- Clamps a fibre cable's aramid yarn and its jacket to the back of a plug, so that a 50 N tug never reaches the glass.
- Datum: the collar on the plug's post, against which this piece stops.
- Post: 5.1 mm across and 4.2 long, with a waist of 4.8 from 1.1 to 2.7 mm. The yarn lies over it in a thin layer.
- Jacket: 3.0 mm across, soft, leaves the post's end on the axis.
- A rubber boot stretches over everything afterwards. Keep under 7 mm across, and end within 11.5 mm of the datum, where the boot starts to flex.
- It waits on the cable until the plug is finished, then must be fixed in seconds, without glue.
- Needed: 150,000 a year.

Two diameters have to be gripped, so I make a stepped tube that shrinks onto both in one press stroke. Aluminium 3003-H14 is soft enough to follow the post's waist and stays where it is pressed.

Before crimping the bores are 5.4 and 3.3 mm, which pass the post with its yarn and the jacket. Crimped, the large end follows the post, 5.1 with the 4.8 waist, and locks the yarn behind an edge. The small end closes to 2.8 over 3.5 mm of length and squeezes the jacket by 0.1 mm a side. A taper joins them just behind the post.

The ring is 9.2 mm long and at most 6.3 across. Its section stays about 8.3 mm² as it closes, so 50 N is only 6 MPa; the walls are set by forming, not by load. At this volume cold forming from wire wastes less metal than turning. Tumbling takes off the burrs, which would cut yarn.

CAD program (CadQuery, mm):

```python
"""Crimp ring. A stepped tube, crimped over the yarn into the post's waist and down on the jacket.

x runs rearward from the plug's tip, so the collar that the ring stops against is at x = 28.8.
"""

from math import sqrt
import cadquery as cq

POST_D = 5.1
POST_END = 33.0
WAIST_D = 4.8
RING_X, RING_STEP, RING_END, RING_D, JACKET_GRIP = 28.8, 34.5, 38.0, 6.3, 2.8
RING_OPEN = (5.4, 3.3)  # its bores before crimping, which pass post with yarn and jacket
POST = [(RING_X, POST_D), (29.6, POST_D), (29.9, WAIST_D), (31.5, WAIST_D), (31.8, POST_D), (POST_END, POST_D)]
RING_BORE = [*POST, (RING_STEP, JACKET_GRIP), (RING_END, JACKET_GRIP)]


def turned(outline):
    """A round solid from (x, diameter) points."""
    return (
        cq.Workplane("XY")
        .polyline([(outline[0][0], 0), *[(x, d / 2) for x, d in outline], (outline[-1][0], 0)])
        .close()
        .revolve(360, (0, 0, 0), (1, 0, 0))
    )


def ring_outside(bore):
    """The ring's outside where it has that bore: its section keeps one area."""
    return sqrt(RING_D ** 2 - RING_OPEN[0] ** 2 + bore ** 2)


ring = turned([(x, ring_outside(d)) for x, d in RING_BORE]).cut(turned(RING_BORE))

result = ring
```
